- In each pole of a circuit breaker this link joins a crank on the main shaft to the lever that lifts the moving contact.
- Positions from the main shaft's axis, breaker open: crank pin 24.5 mm forward and 13.6 mm down; lever pin 2.6 mm forward and 75.2 mm down.
- Closing turns the crank, of 28 mm radius, 50° downward in about 50 ms. The lever pin then drops 17.6 mm.
- Both pins are hardened, 10 mm in diameter. At each, the link runs between cheeks 10.5 mm apart.
- The floor of the crank's fork lies 11.5 mm from its pin's centre.
- Load: the contact's 3.1 kN on a 71 mm arm, against 100 mm at the link, gives a push of 2.2 kN.
- 10,000 operations, indoors, −15 to +40 °C.
- 4,500 a year.

The two pins stand 65.4 mm apart, and that is the link's one critical size: an error in it shifts the closed contact's drive by 71/100 as much. Both eyes are therefore reamed in one jig, which also keeps them parallel.

Everything else is a plain bar with round ends, cut by laser from S355 plate. At 10 mm thick it has 0.25 mm of play on each side in the forks. The ends have a radius of 11 mm, so they turn 0.5 mm clear of the crank fork's floor and leave 6 mm of steel round each hole.

Strength is no issue. Across an eye there are 12 × 10 = 120 mm², so 2.2 kN gives 18 MPa. The pressure on the pin is 2,200 / (10 × 10) = 22 MPa, low enough for plain holes on hardened pins over 10,000 operations; bushes would only add parts. Zinc plating protects the link.

CAD program (FreeCAD, mm):

```python
"""Toggle link, drawn from the crank pin's centre, with the lever pin along +x."""

from math import asin, cos, degrees, dist, radians, sin

import FreeCAD as App
import Part
from FreeCAD import Vector


def polar(centre, radius, angle):
    return centre[0] + radius * cos(radians(angle)), centre[1] + radius * sin(radians(angle))


GAP, WIPE = 9, 3.5
MAIN = (168, 168)
PIN_D = 10
EYE_R = 11
BLADE_T = 10
PIVOT = (71, 84)
LEVER_FRONT = 100
LEVER_TILT = degrees(asin((GAP + WIPE) / 2 / PIVOT[0]))
LEVER_PIN = polar(PIVOT, LEVER_FRONT, LEVER_TILT)
POLE_CRANK = (28, 331)  # radius, angle
TOGGLE_PIN = polar(MAIN, *POLE_CRANK)
length = dist(TOGGLE_PIN, LEVER_PIN)
width = 2 * EYE_R
thickness = BLADE_T

r = width / 2
z = -thickness / 2
outline = Part.Wire([
    Part.LineSegment(Vector(0, -r, z), Vector(length, -r, z)).toShape(),
    Part.Arc(Vector(length, -r, z), Vector(length + r, 0, z), Vector(length, r, z)).toShape(),
    Part.LineSegment(Vector(length, r, z), Vector(0, r, z)).toShape(),
    Part.Arc(Vector(0, r, z), Vector(-r, 0, z), Vector(0, -r, z)).toShape(),
])
part = Part.Face(outline).extrude(Vector(0, 0, thickness))

for x in (0, length):
    part = part.cut(Part.makeCylinder(PIN_D / 2, thickness + 2, Vector(x, 0, z - 1)))

result = part
Part.show(result)
```
